Two equal halves, turned toward each other, form snips that cut tomato stalks of 3 to 6 mm. 80 a year. Design one half; the origin is the common pivot, x runs along the closed snips.

- Pivot and drive pins: 4 mm shoulders.
- Drive pin: 50 mm behind the pivot. It stands 10 mm off the middle when shut and 26 mm when open.
- Cutting takes up to 17.5 N, as far out as x 26.
- A holder for a soft pad is screwed on with two M2.5 at x 14 and 22, y 5.7: to the flat side of one half and the outer side of the other. It grips with 40 N at x 18.
- The halves lie flat on each other, pressed together by spring washers. Shoulders and washers allow 2 mm for each half.
- Sap, water, frequent cleaning.

A cutting edge that lives in sap calls for a stainless steel that hardens: 420. Each half is 2 mm thick, as the shoulders allow. The blank is laser-cut, the pin holes are reamed to 4.05 mm, and hardening follows. The 35 degree bevel is ground last, so heat can't spoil the edge.

The edge runs from x 6 to 26 and passes the middle by 0.5 mm, so that the halves overlap and sever the last fibres. Driven to 26 mm, each half swings about 20 degrees and the tips stand some 17 mm apart, ample for a 6 mm stalk.

Behind the pivot an 8 mm wide arm leads to the drive pin. Cutting and gripping together bend it with 17.5 x 26 + 40 x 18 = 1,175 N mm, about 55 MPa. In front the blade widens to 8.8 mm, to leave metal round the holder's screws.

CAD program (CadQuery, mm):

```python
"""Blade. One half of the snips: pivot at the origin, edge along +X."""

import math
import cadquery as cq

CLEAR = {2.5: 2.9, 3: 3.4, 4: 4.5, 5: 5.5, 6: 6.6, 8: 9, 10: 11}

JAW_SHUT = 10
LEVER_L, BLADE_L, BLADE_T, BLADE_W, BEVEL, PIN_D = 50, 26, 2, 8.3, 35, 4  # the blade is wide enough for its holder's screws
EDGE = (6, BLADE_L, -0.5)  # from, to, and how far it passes the middle
PAD_AT = (18, 0.5)
HOLDER_SCREWS = [(-4, 5.7), (4, 5.7)]
SHUT_ANGLE = math.degrees(math.asin(JAW_SHUT / LEVER_L))
BLADE_ROOT = (-LEVER_L * math.cos(math.radians(SHUT_ANGLE)), -JAW_SHUT)


def blade_blank():
    tang = (
        cq.Workplane("XY")
        .center(BLADE_ROOT[0] / 2, BLADE_ROOT[1] / 2)
        .slot2D(LEVER_L + 8, 8, SHUT_ANGLE)
        .extrude(BLADE_T)
    )
    boss = cq.Workplane("XY").circle(4.5).extrude(BLADE_T)
    jaw = (
        cq.Workplane("XY")
        .polyline([(0, EDGE[2]), (0, 4.5), (11, BLADE_W), (BLADE_L, BLADE_W), (BLADE_L, EDGE[2])])
        .close()
        .extrude(BLADE_T)
        .edges(">X and >Y")
        .fillet(3)
    )
    return (
        tang.union(boss)
        .union(jaw)
        .faces(">Z")
        .workplane(origin=(0, 0, BLADE_T))
        .pushPoints([(0, 0), BLADE_ROOT])
        .hole(PIN_D + 0.05)
        .faces(">Z")
        .workplane(origin=(PAD_AT[0], 0, BLADE_T))
        .pushPoints(HOLDER_SCREWS)
        .hole(CLEAR[2.5])
    )


run = BLADE_T / math.tan(math.radians(BEVEL))
bevel = (
    cq.Workplane("YZ", origin=(EDGE[0], 0, 0))
    .polyline([(EDGE[2], 0), (EDGE[2] + run, BLADE_T), (EDGE[2], BLADE_T)])
    .close()
    .extrude(EDGE[1] - EDGE[0])
)

result = blade_blank().cut(bevel)
```
